A smoke fan is driven by a small water turbine behind it. This housing carries the shared shaft. Positions are from the rear face of the steel grille that holds it.
- Grille: 6 thick, 60.5 hole, six M6 threads on a 134 circle; the long screws also hold the turbine.
- Shaft bearings 20 × 42 × 12, at 55 to 67 and 8 to 20 ahead. The fan's hub bears on the front bearing's inner ring, and its 46 mm boss starts at 69 ahead.
- Shaft seal 20 × 47 × 7, at 59 to 66 behind.
- The turbine's nozzle body, 150 across, starts 14 behind with a 120 recess, 3.6 deep, for a pilot and a 2 mm gasket. Its chamber surrounds the shaft; its rear wall, 58 to 66 behind, has a 60 bore to be sealed.
- Chamber pressure 10 bar, at most 16; at the shaft seal 0.6 bar, at most 1.
- 3,600 rpm, about 4,600 at 16 bar; leaked water must never reach the bearings.
- On level ground the shaft dips 11° toward the fan.
- 60 a year.

Both bearings, the seal and the pilots must share one axis, so the housing is a single piece turned from 6061. It is anodised against the water.

A 60 mm tube reaches forward through the grille to hold the front bearing and stops 2 mm short of the hub's boss. A 14 mm flange, 150 across, is clamped between grille and nozzle body, and a 2 mm pilot centres the body and squeezes the gasket.

Behind the flange a neck carries the shaft through the pressure chamber, with an O-ring in the chamber's rear wall. The lip seal at its end then sees 1 bar at most and not 16. The neck's wall is 8.4 mm, and 4.5 under the O-ring's groove, where 16 bar from outside gives about 10 MPa.

The rear bearing goes in through the neck, which is bored to 43. A 36 mm bore between the bearings leaves a shoulder for each. A 5 mm drain runs from behind the rear bearing straight down through the flange, between two screws, so a weeping seal shows outside. The shaft dips toward the fan, so leaked water runs on toward the bearing. A plain drain midway between the screws, 20° off the lowest line and 10 mm short of the bearing, would leave water standing about 2.5 mm deep against it. So the drain starts at the lowest point of a groove 48 across, from 1.5 to 7.5 behind the grille, which catches what runs along the bore.

Water can still creep along the shaft itself to the bearing. The shaft's designer is asked for a 19 × 2.5 O-ring on it, over the groove's rear edge, to throw that water off.

The model, in build123d:

```python
"""Turbine housing. Seats for two 6004 bearings. Its neck leads the shaft through the jet body's pressure chamber, so that the lip seal at its end
sees only the spent water, at 0.6 bar; a groove with a drain lies between seal and bearings.
z runs forward along the shaft, and y up; the grille's rear face, from which the brief measures, lies at z = -144."""

from math import cos, radians, sin
from build123d import *

CLEAR = {3: 3.4, 4: 4.5, 5: 5.5, 6: 6.6, 8: 9, 10: 11, 12: 13.5, 16: 18}
N7 = 0.02
DUCT_BACK = -138
GRILLE_T = 6
TURBINE_D, TURBINE_PCD, TURBINE_FLANGE, FAN_BEARINGS, JET_BODY_L, JET_FLOOR = 150, 134, 14, (-89, -136), 50, 8
PORT_ANGLE = -10
PILOT_D = 120
PILOT_H = 2
NECK_D = 60
JET_BODY_Z = DUCT_BACK - GRILLE_T - TURBINE_FLANGE
COVER_Z = JET_BODY_Z - JET_BODY_L
NECK_END = COVER_Z - PILOT_H


def polar(r, angle, about=(0, 0)):
    return about[0] + r * cos(radians(angle)), about[1] + r * sin(radians(angle))


def circle_of(pcd, count, start=0):
    return [polar(pcd / 2, start + 360 * k / count) for k in range(count)]


TURBINE_SCREWS = circle_of(TURBINE_PCD, 6, PORT_ANGLE + 30)
MIDDLE = [(0, 0)]


def level(z, up=1):
    """The plane at height z that looks up or down."""
    return Plane((0, 0, z), (1, 0, 0), (0, 0, up))


def turned(*rows, on=Plane.XY, mode=Mode.ADD):
    """Revolves a closed profile of (diameter, z) or (diameter, z, chamfer) about the normal of a plane."""
    corners = [Vector(row[0] / 2, row[1]) for row in rows]
    points = []
    for k, (row, corner) in enumerate(zip(rows, corners)):
        neighbours = corners[k - 1], corners[(k + 1) % len(rows)]
        points += [corner + (n - corner).normalized() * row[2] for n in neighbours] if len(row) > 2 else [corner]
    with BuildSketch(Plane(on.origin, on.x_dir, -on.y_dir)) as profile:
        Polygon(*points, align=None)
    revolve(profile.sketch, Axis(on.origin, on.z_dir), mode=mode)


def drill(d, on, spots, depth):
    """Holes from a plane, against its normal."""
    with BuildSketch(on) as holes:
        with Locations(*spots):
            Circle(d / 2)
    extrude(holes.sketch, -depth, mode=Mode.SUBTRACT)


def radial(angle, r, z):
    """The plane that looks outward from Z at that angle, radius and height."""
    return Plane((*polar(r, angle), z), (0, 0, 1), (*polar(1, angle), 0))


def seal_groove(d, z, play=0.1):
    """Profile rows of a groove for a 2.5 mm O-ring in a spigot, in rising z."""
    return [(d - play, z - 1.7), (d - 4, z - 1.7), (d - 4, z + 1.7), (d - play, z + 1.7)]


front, face, step = FAN_BEARINGS[0] + 12, DUCT_BACK - GRILLE_T, JET_BODY_Z - PILOT_H
bore, pilot, neck = 42 - N7, PILOT_D - 0.1, NECK_D - 0.1
drain = face - 4.5
catch = [(43, drain + 3), (48, drain + 3), (48, drain - 3), (43, drain - 3)]  # profile rows of the groove that catches leaked water, in falling z
with BuildPart() as part:
    turned((bore, FAN_BEARINGS[1]), (43, FAN_BEARINGS[1] - 1), *catch, (43, NECK_END + 7), (47, NECK_END + 7), (47, NECK_END, 0.5), (neck, NECK_END, 0.5),
           *seal_groove(NECK_D, NECK_END + JET_FLOOR / 2), (neck, step), (pilot, step, 0.5), (pilot, JET_BODY_Z), (TURBINE_D, JET_BODY_Z, 0.5),
           (TURBINE_D, face, 0.5), (60, face), (60, front, 1), (bore, front, 0.5), (bore, FAN_BEARINGS[0]), (36, FAN_BEARINGS[0]),
           (36, FAN_BEARINGS[1] + 12), (bore, FAN_BEARINGS[1] + 12))
    drill(CLEAR[6], level(face), TURBINE_SCREWS, TURBINE_FLANGE)
    drill(5, radial(-90, TURBINE_D / 2, drain), MIDDLE, 56)  # from the groove's lowest point

result = part.part
```
